- Closes the hollow right outer wing of a drone from below, after the spars are laid in.
- Datum: leading edge at the inboard joint; x outboard, y aft, z up.
- Outer face: the wing's lower surface, chord 258 tapering to 220 over 661, 12% thick, 3% camber, set at 2.9°. The wing rises evenly outboard, by 2.7 at x 626. From x 531 the leading edge curves back, to y 23 at x 626, where the section has 88% of its thickness.
- Opening in the wing: x 1.6 to 626, from 10 behind the leading edge to y 174.
- Glue plane: through the spar centres, 12 mm at y 41, z 2 and 10 mm at y 166, z −1. The spars end at x 471 and 416.
- Opposite ribs, 4 thick, at x 131, 251, 371 and 491; a 7 mm web at y 41.
- Hinge shanks, 3 mm, reach forward to y 171 at x 132, 251 and 371.
- Inboard, a moulded rib's band wraps the end, 5 to 9 deep.
- Air loads only. Mass is critical; 400 needed a year.

Once glued on, this skin turns an open shell into a closed box that resists twist, so it needs sound glue faces more than strength of its own. I mould it in the same sort of bead foam as a wing shell, so that both move alike with heat.

The wall is 3.5 mm. Ribs rise from it to the glue plane and meet those opposite, which ties the upper and lower faces together. The web rises to the underside of the main tube, and meets the web opposite only past the tube's end. Ribs and web thicken toward the wall, so that the mould releases them.

The lower half of each spar's groove is in the skin, and glue there bonds the tubes from below as well. Between the ribs, the main tube's groove is only as wide as the web, 7 mm under a 12 mm tube, and the rear tube's holds only the rear 7.5 of its 10 mm, as the hollow reaches under its front. Behind the rear tube 3 mm of foam remains up to the rear edge. Three small notches in that edge clear the hinge shanks. At the inboard end two tenons, one at each spar, are stepped in to go under the rib's band; the rest of the end stops at the band's rim.

CAD program (build123d, mm):

```python
"""Right tip skin.

It stands in the drone's frame: x = 0 is the drone's middle plane, and the right wing runs toward negative x.
The brief's datum, the leading edge at the inboard joint, is at (-429, 348, 210). The left skin is built first, then mirrored.
"""

import math
from functools import cache
from build123d import *

SPAN = 2180
WING_Y, WING_Z, CHORD, TIP_CHORD = 348, 210, 258, 220
INCIDENCE, THICKNESS, CAMBER, TIP_RISE = 2.9, 0.12, 0.03, 0.0043
EDGE = 3  # trailing edges are blunt, so that the beads fill them
OUTER_X = 429
AILERON_END = 826
TIP = [(427, 348, 1), (700, 348, 1), (960, 348, 1), (1005, 350, 1), (1035, 357, 0.96), (1055, 371, 0.88), (1070, 393, 0.76),
       (1080, 425, 0.6), (1087, 475, 0.38), (SPAN / 2, 535, 0.14)]  # x, leading edge, share of the thickness
SPARS = ((389, 212, 12, 900), (514, 209, 10, 845))  # y, z, diameter, reach
SPAR_LINE_D, SPAR_LINE_DEEP = 4, 0.4
HINGE_Y = 539
HINGE_Z = 206.3
AILERON_HINGES = (132, 251, 371)
CELLS, CELL_WALL = ((358, 379), (399, 430), (434, 480), (484, 505)), 3.5  # front, rear
CELL_SPANS = ((CELLS[0][0] - 0.5, CELLS[0][1] + 0.5), (CELLS[1][0] - 0.5, CELLS[-1][1] + 0.5))
PARTING = [(300, WING_Z), (WING_Y + 3, WING_Z), *(spar[:2] for spar in SPARS), (HINGE_Y, HINGE_Z), (WING_Y + CHORD, 197), (680, 195)]  # y, z
TIP_SKIN = (1055, 522)
FOAM_RIB = 4
SPAR_WEB = 7
TIP_RIBS = (560, 680, 800, 920)
WEB = 1.6
BAND = 1.1
DRAFT = math.tan(math.radians(1))
RIB_W = 11
HORN_W = 14
FLAP_GAP = 0.8
TIP_RIB = [(5, 340), (9, 460, 400), (9, 526)]
PIN_D, PIN_FRONT, PIN_REAR = 3, 20, 17  # hinge shanks
CUT = Mode.SUBTRACT


def block(x0, x1, y0, y1, z0, z1):
    return Solid.make_box(abs(x1 - x0), abs(y1 - y0), abs(z1 - z0), Plane((min(x0, x1), min(y0, y1), min(z0, z1))))


def rod(a, b, d):
    way = Vector(b) - Vector(a)
    return Solid.make_cylinder(d / 2, way.length, Plane(a, z_dir=way))


def outline(corners, both=False):
    """A face through corners (x, y) or (x, y, radius); both: they are one half, mirrored about x = 0."""
    if both:
        corners = [*corners, *((-c[0], *c[1:]) for c in corners[::-1])]
    if sum(a[0] * b[1] - a[1] * b[0] for a, b in zip(corners, [*corners[1:], corners[0]])) < 0:
        corners = corners[::-1]
    with BuildSketch() as sketch:
        Polygon(*[c[:2] for c in corners], align=None)
        for corner in corners:
            if len(corner) > 2:
                fillet(sketch.vertices().sort_by_distance(corner[:2])[0], corner[2])
    return sketch.sketch.face()


def slab(face, z0, z1):
    return Solid.extrude(Pos(0, 0, z0) * face, (0, 0, z1 - z0))


def along_y(face, y0, y1):
    """An outline in x and z, drawn out from y0 to y1."""
    return Solid.extrude(Plane.XZ.offset(-y0) * face, (0, y1 - y0, 0))


def along_x(face, x0, x1):
    """An outline in y and z, drawn out from x0 to x1."""
    return Solid.extrude(Plane.YZ.offset(x0) * face, (x1 - x0, 0, 0))


def faired(rows, count, sizes=4):
    """Rows at even steps, on curves that pass through the given ones and never overshoot them."""
    pairs = list(zip(rows, rows[1:]))
    steps = [math.hypot(b[0] - a[0], max(abs(v - u) for u, v in zip(a[1:sizes], b[1:sizes]))) for a, b in pairs]
    rates = [[(v - u) / h for u, v in zip(a, b)] for (a, b), h in zip(pairs, steps)]
    slopes = [rates[0], *([2 * p * q / (p + q) if p * q > 0 else 0 for p, q in zip(a, b)] for a, b in zip(rates, rates[1:])), rates[-1]]
    out = []
    for i in range(count):
        s, k = i * sum(steps) / (count - 1), 0
        while k < len(steps) - 1 and s > steps[k]:
            s, k = s - steps[k], k + 1
        t, h = s / steps[k], steps[k]
        out.append([(1 + 2 * t) * (1 - t) ** 2 * a + t * (1 - t) ** 2 * h * p + t * t * (3 - 2 * t) * b + t * t * (t - 1) * h * q
                    for a, b, p, q in zip(rows[k], rows[k + 1], slopes[k], slopes[k + 1])])
    return out


def half_thickness(u, thick, edge=EDGE):
    """Of a NACA four-digit section with a blunt trailing edge, at the share u of its chord."""
    return 5 * thick * (0.2969 * u ** 0.5 - 0.126 * u - 0.3516 * u ** 2 + 0.2843 * u ** 3 - 0.1036 * u ** 4) + edge / 2 * u


def aerofoil(x, nose, tail, above, below, mean=lambda y: 0, inset=0, end=1, edge=EDGE):
    """A section across x from y = nose to tail, about the line mean(y); above and below are its thickness on each side."""
    def point(a):
        y = nose + a * a * (tail - nose)
        return Vector(x, y, mean(y) - math.copysign(half_thickness(a * a, above if a < 0 else below, edge), a))

    points = []
    for k in range(-12, 13):
        a = math.sqrt(end - inset / (tail - nose)) * k / 12
        way = (point(a + 0.001) - point(a - 0.001)).normalized()
        points.append(point(a) + Vector(0, -way.Z, way.Y) * inset)
    return Wire([Edge.make_spline(points, parameters=list(range(25))), Edge.make_line(points[-1], points[0])])


def chord_at(x):
    return CHORD - max(x - OUTER_X, 0) * (CHORD - TIP_CHORD) / (SPAN / 2 - OUTER_X)


def mean_line(y, x=0):
    u = min(max((y - WING_Y) / chord_at(x), 0), 1)
    return WING_Z - (y - WING_Y) * math.tan(math.radians(INCIDENCE)) + 4 * CAMBER * chord_at(x) * u * (1 - u) + TIP_RISE * max(x - OUTER_X, 0)


def wing_half(y, x=0):
    return half_thickness((y - WING_Y) / chord_at(x), THICKNESS * chord_at(x))


def wing_section(x, inset=0, end=1):
    return aerofoil(x, WING_Y, WING_Y + CHORD, THICKNESS * CHORD, THICKNESS * CHORD, mean_line, inset, end)


def cup_inside(section, way, depth, end, web=WEB):
    depth += 1
    return Solid.make_loft([section(way * web, BAND, end), section(way * depth, BAND - DRAFT * (depth - web) * 0.7, end)], ruled=True)


def rim_limit(rim, way):
    """All that lies between the joint face and a cup's rim, which is given as rows of depth and y."""
    return slab(outline([(-way * 5, rim[0][1]), *((way * r[0], *r[1:]) for r in rim), (-way * 5, rim[-1][1] + 0.5)]), -100, 300)


def seat_for(limit, inside, cells):
    """What a rib takes from the foam. The foam reaches into its cup as tenons, between the cells."""
    return limit.cut(inside.cut(*(block(-60, 60, front, rear, -100, 300) for front, rear in cells)))


def cove(r0, r1, length):
    """The room for a control surface, in the frame of its hinge."""
    def section(x):
        r = r0 + (r1 - r0) * x / length + FLAP_GAP
        half = [(10, 2), (0, 2), (-1, 0.28)]
        return Wire.make_polygon([(x, y * r, way * z * r) for way in (1, -1) for y, z in half[::way]])
    return Solid.make_loft([section(-10), section(length + FLAP_GAP)], ruled=True)


def hinge_grooves(places, way):
    """Open grooves in which the hinges' shanks are glued."""
    r = PIN_D / 2 + 0.05
    return [block(x - r, x + r, -PIN_FRONT - 0.2, PIN_REAR + 0.2, -way * r, way * 20) for x in places]


def aileron_frame(side):
    return Pos(side * OUTER_X, HINGE_Y, HINGE_Z)


def joint_rib_inside(way):
    return cup_inside(wing_section, way, RIB_W, 0.97)


def lining(x, nose, tail, thick, mean, end, wall):
    """The inside of a panel's skins across x, from just behind the leading edge to the share end of the chord."""
    def point(y, way):
        def face(y):
            return mean(y) + way * half_thickness((y - nose) / (tail - nose), thick)
        return Vector(x, y, face(y) - way * wall * math.hypot(1, face(y + 0.5) - face(y - 0.5)))

    front, rear = nose + 2.2 * wall, nose + end * (tail - nose)
    top, bottom = ([point(front + (rear - front) * (k / 10) ** 1.6, way) for k in range(11)][::way] for way in (1, -1))
    return Wire([Edge.make_spline(top, parameters=list(range(11))), Edge.make_line(top[-1], bottom[0]),
                 Edge.make_spline(bottom, parameters=list(range(11))), Edge.make_line(bottom[-1], top[0])])


def foam_wall(middle, thick, z):
    """The section of a web or rib inside a panel, with draft from the parting at z toward both skins."""
    return Pos(middle, z) * outline([(thick / 2 + 0.7, -20), (thick / 2, 0), (thick / 2 + 0.7, 20)], both=True)


def end_walls(x0, x1, spans):
    """The foam that carries a panel's tenons."""
    return block(x0, x1, -200, 650, -30, 250).cut(*(block(x0, x1, front, rear, -30, 250) for front, rear in spans)).solids()


def spar_line(y, x0, x1):
    """The shallow line that marks a spar on the wing's underside."""
    return rod(*((x, y, mean_line(y, x) - wing_half(y, x) + SPAR_LINE_DEEP - SPAR_LINE_D / 2) for x in (x0, x1)), SPAR_LINE_D)


def under_parting(plan):
    return along_x(outline([*PARTING, (PARTING[-1][0], 150), (PARTING[0][0], 150)]), 100, 1100) & slab(outline(plan), 150, 250)


def aileron_cove():
    return aileron_frame(1) * cove(wing_half(HINGE_Y), wing_half(HINGE_Y, AILERON_END), AILERON_END - OUTER_X)


def tip_lining(wall=CELL_WALL):
    return Solid.make_loft([lining(x, nose, WING_Y + chord_at(x), THICKNESS * chord_at(x) * share, lambda y: mean_line(y, x), 0.76, wall)
                            for x, nose, share in faired(TIP, 40, 2) if x < TIP_SKIN[0] + 12])


def tip_skin_room():
    end, rear = TIP_SKIN
    return under_parting([*((x, nose + 10) for x, nose, _ in TIP if x <= end), (end, rear), (TIP[0][0], rear)])


def tip_hollow():
    """Between the main spar's web, the rear spar and four ribs."""
    main, rear = SPARS
    with BuildPart() as hollow:
        add(tip_lining())
        add(block(OUTER_X, TIP_SKIN[0] - 6, 330, rear[0] - 2.5, 180, 240), mode=Mode.INTERSECT)
        for wall in (*end_walls(OUTER_X - 1, OUTER_X + RIB_W + 2, CELL_SPANS), along_x(foam_wall(main[0], SPAR_WEB, main[1]), OUTER_X, TIP_RIBS[-1]),
                     *(along_y(foam_wall(x, FOAM_RIB, WING_Z), 330, 620) for x in TIP_RIBS)):
            add(wall, mode=CUT)
    return hollow.part


@cache
def tip_shells():
    with BuildPart() as panel:
        add(Solid.make_loft([aerofoil(x, nose, WING_Y + chord_at(x), *[THICKNESS * chord_at(x) * share] * 2, lambda y: mean_line(y, x))
                             for x, nose, share in faired(TIP, 40, 2)]))
        split(bisect_by=Plane.YZ.offset(OUTER_X + WEB))
        add([spar_line(y, OUTER_X, reach) for y, _, _, reach in SPARS], mode=CUT)
        add(Pos(OUTER_X) * seat_for(rim_limit(TIP_RIB, 1), joint_rib_inside(1), CELL_SPANS), mode=CUT)
        add(aileron_cove(), mode=CUT)
        add(block(OUTER_X, OUTER_X + HORN_W + FLAP_GAP, TIP_RIB[-1][1], 560, 180, 240), mode=CUT)
        add(tip_hollow(), mode=CUT)
        add([rod((OUTER_X, y, z), (reach + 0.5, y, z), d) for y, z, d, reach in SPARS], mode=CUT)
        add([aileron_frame(1) * groove for groove in hinge_grooves(AILERON_HINGES, 1)], mode=CUT)
    return panel.part


@cache
def make_left_tip_skin():
    with BuildPart() as skin:
        add(tip_shells())
        add(tip_skin_room(), mode=Mode.INTERSECT)
    return skin.part


part = make_left_tip_skin()
about = Plane.YZ

with BuildPart() as other:
    add(part.mirror(about))

result = other.part
```
